We need a round-belt pulley that drives the waste-liner winder of a labelling module, 60 a year.

It sits on the sleeve of a slip clutch: 12 mm across and 12 mm long, with a flat 0.5 mm deep and 5 mm long, centred 8.5 mm from the sleeve's free end. At the other end the sleeve meets the clutch's cup, 26 mm across, which mustn't be touched. A fixed flange lies 1 mm beyond the free end.

The belt is a 2.5 mm polyurethane cord. It comes from a motor pulley with a groove diameter of 20 mm, 119 mm away, and runs 3.8 mm in from the sleeve's free end. The motor gives 0.12 N m. The winder needs 0.15 N m, with half as much again in hand so that the clutch slips before the motor stalls, and 87 rpm.

The winder needs 0.15 x 1.5 = 0.225 N m from a 0.12 N m motor, a ratio of 1.88. With a 40 mm groove and the cord's own thickness the ratio is 42.5/22.5 = 1.89, so 0.227 N m. The motor then turns at 164 rpm, which is easy for it. At 0.15 N m the belt's two strands differ by only 7 N.

I turn it from aluminium 6061, 46 mm over the rims, with rim, groove and bore in one chucking so the groove runs true. The groove is round-bottomed, 4 mm wide and 3 mm deep.

The length is 11.5 mm. Set 0.3 mm in from the sleeve's free end, it keeps 0.2 mm from the cup and puts the groove on the belt's line. The M3 set screw lies beside the groove, 8.5 mm in, and meets the flat. A thread all 17 mm from rim to bore would be nearly six diameters long, which is hard on so thin a tap. So the outer 8 mm is drilled clear at 3.4 mm, which leaves 9 mm of thread.

CAD program (FreeCAD, mm):

```python
"""Take-up pulley. z = 0 is its end toward the sleeve's free end, and lies 0.3 in from that."""

from math import radians, tan

import FreeCAD as App
import Part
from FreeCAD import Vector

LEAD_IN = 0.4
PLAY = 0.04
CLEARANCE = {2.5: 2.9, 3: 3.4, 4: 4.5, 5: 5.5}
GROOVE_R = 2
GROOVE_IN = 3.5
PULLEY_RIM = 3
PULLEY_SCREW = 8.5
TAKE_UP_PULLEY = (40, 11.5)
CLUTCH_SLEEVE = (12, 12)

NORTH = Vector(0, 1, 0)
AXIS = (Vector(0, 0, 0), Vector(0, 0, 1))


def section(*corners):
    """Half the section of a round piece, from corners (diameter, z)."""
    points = [Vector(d / 2, 0, z) for d, z in corners]
    return Part.Face(Part.makePolygon(points + points[:1]))


def sleeve(d, length, bore, edge=LEAD_IN):
    """A sleeve from z = 0 upward, chamfered at its ends."""
    outside = [(d - 2 * edge, 0), (d, edge), (d, length - edge), (d - 2 * edge, length)]
    inside = [(bore + 2 * edge, length), (bore, length - edge), (bore, edge), (bore + 2 * edge, 0)]
    return section(*outside, *inside).revolve(*AXIS, 360)


def point(d):
    return d / 2 / tan(radians(70))


def drill(place, d, depth, blind=False):
    """A drilled hole going south from place; it starts 1 outside."""
    hole = Part.makeCylinder(d / 2, depth + 1, place + NORTH, -NORTH)
    if blind:
        hole = hole.fuse(Part.makeCone(d / 2, 0, point(d), place - NORTH * depth, -NORTH))
    return hole


def set_screw_hole(size, d, z, bore):
    """A radial thread into the bore; what lies beyond three diameters of it is drilled clear."""
    place, clear = Vector(0, d / 2, z), (d - bore) / 2 - 3 * size
    holes = [drill(place, size, d / 2)]
    if clear > 2:
        holes.append(drill(place, CLEARANCE[size], clear, blind=True))
    return holes


def belt_groove(d):
    """The round belt's groove, to the diameter d."""
    x, outer = d / 2 + GROOVE_R, d / 2 + 2 * GROOVE_R
    low, high = GROOVE_IN - GROOVE_R, GROOVE_IN + GROOVE_R
    arc = Part.Arc(Vector(x, 0, high), Vector(d / 2, 0, GROOVE_IN), Vector(x, 0, low))
    sides = [
        Part.LineSegment(Vector(x, 0, low), Vector(outer, 0, low)),
        Part.LineSegment(Vector(outer, 0, low), Vector(outer, 0, high)),
        Part.LineSegment(Vector(outer, 0, high), Vector(x, 0, high)),
    ]
    profile = Part.Wire([curve.toShape() for curve in [arc, *sides]])
    return Part.Face(profile).revolve(*AXIS, 360)


def cord_pulley(d, length, bore):
    """Its set screw lies beside the groove."""
    rim = d + 2 * PULLEY_RIM
    pulley = sleeve(rim, length, bore + PLAY / 2)
    pulley = pulley.cut(belt_groove(d))
    for hole in set_screw_hole(3, rim, PULLEY_SCREW, bore):
        pulley = pulley.cut(hole)
    return pulley.removeSplitter()


result = cord_pulley(*TAKE_UP_PULLEY, CLUTCH_SLEEVE[0])
Part.show(result)
```
